Three of these sit in each joint brake of a six-joint robot arm, so 54,000 are needed a year. They must turn with a 14.96 mm shaft that has two flats 13.6 mm apart, yet slide along it by 0.2 mm as the brake wears; two of them each back a glued friction lining of 16 mm bore, 22 mm outside and 0.5 mm thickness, and pass on up to 0.33 N·m, while the third rests on the steps where the flats end and bears a wave spring of 15.6 mm bore and 19.6 mm outside that presses with 85 N. The brake runs dry, and no rust may creep under the glue.

One washer can do all three jobs if its bore follows the shaft and its rim follows the lining. The bore is a 15.1 mm circle cut by two flats 13.7 mm apart. That leaves 0.1 mm of play to slide on and still drives the washer.

The same flats hold the third washer up. They overlap the shaft's steps by about 5 mm², so 85 N presses there with 17 MPa.

The rim is 22 mm across, flush with the lining, and covers the whole spring. The washer is 1 mm thick.

The linings are glued on and do the rubbing elsewhere, so this steel needs no hardening. Stainless 304 keeps rust from the bond. At 54,000 a year a compound die pierces the bore and blanks the rim in one stroke, and tumbling takes off the burr.

CAD program (build123d, mm):

```python
"""Friction washer."""

from build123d import *

SHAFT_D = 15.0
CLUTCH_FLATS, CLUTCH_PLAY = 13.6, 0.1
WASHER_D = 22.0
WASHER = 1.0

with BuildPart() as washer:
    with BuildSketch():
        Circle(WASHER_D / 2)
        with BuildSketch(mode=Mode.SUBTRACT):
            Circle((SHAFT_D + CLUTCH_PLAY) / 2)
            Rectangle(CLUTCH_FLATS + CLUTCH_PLAY, WASHER_D, mode=Mode.INTERSECT)
    extrude(amount=WASHER)

result = washer.part
```
